In each pole this insulating block backs the contact springs and takes the push of the drive. Sizes are in the swinging cage's own frame, from its pivot: x from the pole's middle, y rearward, z up.

- Springs: 24 of steel, 7 mm across, in 12 columns at 8.35 mm pitch, at z 103 and 114. Their front ends lie at y 2.
- Fingers: when open, their heels stop against the block at y 11, z 56 to 68.
- Arms: two live steel plates, 101 mm apart, reaching up to z 98, carry its ends. Each has two 4.5 mm holes for 4.2 mm screws, at y 4, z 66 and 88.
- Drive: an 8 mm pin at y -18, z 96, through two links with 5.4 mm between them.
- Buffers: two rubber pads at y -3, each 34 × 26 mm, at x ±32, z 107, stop it on opening.

It swings 16° amid hot arc gas. The closed springs press with 12 × (31 + 37) = 816 N. The links push with 0.9 kN, and with an estimated 2.5 kN in a fault. We need 3,600 a year.

The block must insulate the drive pin from live springs and arms, and hold 24 springs in line. Polyester moulding compound does both in one piece, and 3,600 a year can carry a compression mould.

The body fills the 14 mm between buffers and finger heels. Each spring has a pocket 9 mm deep, 7.1 mm wide at its floor and 7.3 at its mouth, so the core draws out. That leaves walls of about 1.1 mm between neighbours and 5 mm of material under each spring.

The drive lug tapers from 5.3 mm to about 5.0 mm at the eye, which leaves 0.2 mm beside each link. When closed, the links press it toward the body, so it works in compression: 2,500 / (8 × 5) = 63 MPa on the eye. It spreads to about 44 mm high where it meets the body.

Each arm is held by two thread-forming screws in holes 15 mm deep, halfway through the thickness. The slides that form these ends also form the eye.

The part in CadQuery (millimetres):

```python
"""Cage block."""

from math import cos, radians, sin, tan
import cadquery as cq


def polar(centre, radius, angle):
    return centre[0] + radius * cos(radians(angle)), centre[1] + radius * sin(radians(angle))


def row(count, pitch, middle=0):
    return [middle + (k - (count - 1) / 2) * pitch for k in range(count)]


DRAFT = 0.6
FINGERS_X = row(12, 8.35)
CAGE_W = 101
CAGE_LUG, CAGE_FINGER_PIN, CAGE_SCREWS = (-18, 96), (23, 78), [(4, 66), (4, 88)]
CAGE_FRONT = -3
FINGER_SEAT = 4
FINGER_SPRING_Z = (25, 36)
FINGER_SPRING_L = 25
LINK_T = 5


def cored(plane, origin, d, centres, depth):
    """Moulded holes: d is their size at the far end, where the core pin ends."""
    mouth = d + 2 * tan(radians(DRAFT)) * depth
    return cq.Workplane(plane, origin=origin).pushPoints(centres).circle(mouth / 2).extrude(depth, taper=DRAFT)


floor = CAGE_FINGER_PIN[0] + FINGER_SEAT - FINGER_SPRING_L

# the links' lug
web = (
    cq.Workplane("YZ")
    .polyline([(-2, 70), (-2, 116), polar(CAGE_LUG, 8, 125), polar(CAGE_LUG, 8, 225)])
    .close()
    .extrude(3, both=True)
)
lug_draft = (
    cq.Workplane("XZ", origin=(0, -2, 0))
    .center(0, 90)
    .rect(LINK_T + 0.3, 60)
    .extrude(28, taper=DRAFT)
)
lug = (
    cq.Workplane("YZ")
    .center(*CAGE_LUG)
    .circle(17 / 2)
    .extrude(3, both=True)
    .union(web)
    .intersect(lug_draft)
)

block = (
    cq.Workplane("YZ")
    .polyline([(CAGE_FRONT, 58.7), (11, 58.5), (11, 124), (CAGE_FRONT, 123.8)])
    .close()
    .extrude(CAGE_W / 2, both=True)
    .edges("|X and <Y")
    .fillet(2)
)

lug_hole = cq.Workplane("YZ").center(*CAGE_LUG).circle(8.1 / 2).extrude(10, both=True)
spring_holes = cored(
    "XZ",
    (0, 11, 0),
    7.1,
    [(x, CAGE_FINGER_PIN[1] + z) for x in FINGERS_X for z in FINGER_SPRING_Z],
    11 - floor,
)
screw_holes = cored("YZ", (-CAGE_W / 2, 0, 0), 3.35, CAGE_SCREWS, 15)

result = (
    block.union(lug)
    .cut(lug_hole)
    .cut(spring_holes)
    .cut(screw_holes)
    .cut(screw_holes.mirror("YZ"))
)
```
